- Closes the underside of a waterproof steering servo and carries its circuit board.
- Datum: lower face of the aluminium case, 65.8 x 30 mm; x from its centre, z up.
- The case has a 0.8 mm rim round a rebate 2.8 mm deep. A 1 mm cord O-ring must seal there.
- Motor, 24.4 mm across at x = -16.6; its tabs reach z = -5.6.
- Board, 24 mm wide, from x = -2 to 29.5, its two corners at the +x end cut off by 6 mm at 45 degrees, underside at z = 1.1; 2 mm screws at (1, 8.8) and (21.6, -8.8).
- Four 2.5 x 30 mm screws at (±28.9, ±11) pull it up. Heads are 4.8 mm across and 2.07 high, each with a 0.6 mm cord O-ring. The holes they thread into start at z = 17.
- Lead grommet for a 9.2 x 3.8 mm oval in the +x end wall, at z = -3.4.
- The servo passes a 66.5 x 30.5 mm opening.
- Mud, puddles, hosing. 10,000 a year.

A sealed tray with bosses, columns and a spigot, 10,000 times a year, suits injection moulding. PA6-GF30 is stiff enough to hold the joint between four corner screws.

The floor is 1.8 mm thick, which leaves 0.6 mm under the motor tabs. Walls are about 2.5 mm; the spigot thins to 1.6 mm, and to 0.95 mm behind the O-ring.

The spigot has two jobs at two heights. Its first 1.4 mm locates in the case with 0.1 mm of play. Above that it steps in and leaves a 0.75 mm gland, so the O-ring is squeezed by 25 % however tight the screws are.

Corner columns run into the walls, which pass the clamp force to the case's rim. The heads sit in pockets 2.7 mm deep, over recesses of 0.48 mm that squeeze the small O-rings by 20 %.

Two bosses hold the board beside the motor. Turned end for end, the board meets the motor and the cover cannot close. The lead hole lies across the mould's opening direction and needs one slide.

CAD program (build123d, mm):

```python
"""Bottom cover. Here z = 0 is its underside; the case's lower face, the brief's datum, lies at z = 8."""

import math
from build123d import *

LENGTH = 65.8
WIDTH = 30
CORNER_R = 2
CASE_Z0 = 8
SCREW_X, SCREW_Y = 28.9, 11
DRAFT = 0.6
SLIP = 0.1  # play on each side, where a moulding goes into or over another piece
EDGE, LEAD_IN = 0.2, 0.3  # chamfers on the spigot and the board screws' holes; how far inside the end wall the lead hole's cut starts
RIM, REBATE_H, REBATE_R = 0.8, 2.8, 2.2
GLAND_W = 0.75
SEAL_IN, SEAL_R = RIM + GLAND_W, REBATE_R - GLAND_W
REGISTER_H, SPIGOT_H, SPIGOT_WALL = 1.4, REBATE_H - SLIP, 2.5
SCREW_CLEAR_D = 2.7
HEAD_POCKET_D = 5.2
SCREW_SEAL_D = 3.9
SCREW_SEAL_H = 0.48
BOTTOM_FLOOR, BOTTOM_EDGE_R, BOTTOM_ROOM_R = 1.8, 0.6, 3
SEAM_H, SEAM_IN = 0.5, 0.2
CASE_SCREW_Z = 2.7
FOOT_D, FOOT_H, COLUMN_D = 7.8, 4.6, 5.4
BOARD_BOSS_D, BOARD_SCREWS = 4.6, [(1, 8.8), (21.6, -8.8)]  # the cover carries the board, and so closes one way round only
LEAD_HOLE_W, LEAD_HOLE_H, LEAD_Z = 9.2, 3.8, 4.6  # the plug passes it; so low that the servo swings lead first into an opening of 66.5 x 30.5
BOARD_Z = 9.1
BOARD_PILOT_D = 1.7
GROMMET_NECK_L = 2.6
CORNERS = [(x, y) for x in (-SCREW_X, SCREW_X) for y in (-SCREW_Y, SCREW_Y)]


def outline(inset, z, radius=None):
    """The case's outline, inset all round, at height z."""
    with BuildSketch(Plane.XY.offset(z)) as plan:
        RectangleRounded(LENGTH - 2 * inset, WIDTH - 2 * inset, radius or CORNER_R - inset)
    return plan.sketch


def pegs(places, d, z0, z1, draft=0, mode=Mode.ADD):
    """Round bosses or holes of diameter d at z0, which narrow by draft toward z1."""
    with BuildSketch(Plane.XY.offset(z0)) as circles:
        with Locations(*places):
            Circle(d / 2)
    extrude(circles.sketch, z1 - z0, taper=draft, mode=mode)


def bores(places, d, z0, z1, draft=0):
    pegs(places, d, z0, z1, draft, Mode.SUBTRACT)


def sinks(places, d, z, way, size=LEAD_IN):
    """Lead-in chamfers at the mouths of holes of diameter d that run from z along way."""
    bores(places, d + 2 * size, z, z + way * 1.5 * size, 45)


def spigot(z, way):
    """Enters the case's rebate: a register that locates it, then the step that carries the O-ring."""
    with BuildPart() as step:
        extrude(outline(RIM + SLIP, z, REBATE_R), way * REGISTER_H, taper=DRAFT)
        extrude(outline(SEAL_IN, z + way * REGISTER_H, SEAL_R), way * (SPIGOT_H - REGISTER_H), taper=DRAFT)
        chamfer(step.faces().sort_by(Axis.Z)[-1 if way > 0 else 0].edges(), EDGE)
    return step.part


def screw_seats(z, way, mouth_z, through_z):
    """Pocket for the head, recess for its O-ring and clearance hole, for screws that point along way."""
    flare = 2 * abs(z - mouth_z) * math.tan(math.radians(DRAFT))
    bores(CORNERS, HEAD_POCKET_D + flare, mouth_z, z, DRAFT)
    bores(CORNERS, SCREW_SEAL_D, z, z + way * SCREW_SEAL_H)
    flare = 2 * abs(through_z - z) * math.tan(math.radians(DRAFT))
    bores(CORNERS, SCREW_CLEAR_D + flare, through_z, z, DRAFT)


def lead_hole():
    """The way of the grommet through the end wall."""
    with BuildSketch(Plane.YZ.offset(LENGTH / 2 - GROMMET_NECK_L - LEAD_IN)) as hole:
        with Locations((0, LEAD_Z)):
            SlotOverall(LEAD_HOLE_W, LEAD_HOLE_H)
    return hole.sketch


top, seam_z = CASE_Z0 + SPIGOT_H, CASE_Z0 - SEAM_H
with BuildPart() as room:
    extrude(outline(SPIGOT_WALL, top, BOTTOM_ROOM_R), BOTTOM_FLOOR - top, taper=1)
    fillet(room.faces().sort_by(Axis.Z)[0].edges(), BOTTOM_EDGE_R)
    bores(CORNERS, FOOT_D, BOTTOM_FLOOR, FOOT_H, 1)
    bores(CORNERS, COLUMN_D, FOOT_H, top, 1)
with BuildPart() as cover:
    extrude(outline(0, seam_z), -seam_z, taper=DRAFT)
    fillet(cover.faces().sort_by(Axis.Z)[0].edges(), BOTTOM_EDGE_R)
    extrude(outline(SEAM_IN, seam_z), SEAM_H)
    add(spigot(CASE_Z0, 1))
    add(room.part, mode=Mode.SUBTRACT)
    screw_seats(CASE_SCREW_Z, 1, 0, top)
    pegs(BOARD_SCREWS, BOARD_BOSS_D, BOTTOM_FLOOR, BOARD_Z, DRAFT)
    bores(BOARD_SCREWS, BOARD_PILOT_D, BOARD_Z, BOTTOM_FLOOR, 0.5)
    sinks(BOARD_SCREWS, BOARD_PILOT_D, BOARD_Z, -1, EDGE)
    extrude(lead_hole(), 2 * GROMMET_NECK_L, mode=Mode.SUBTRACT)

result = cover.part
```
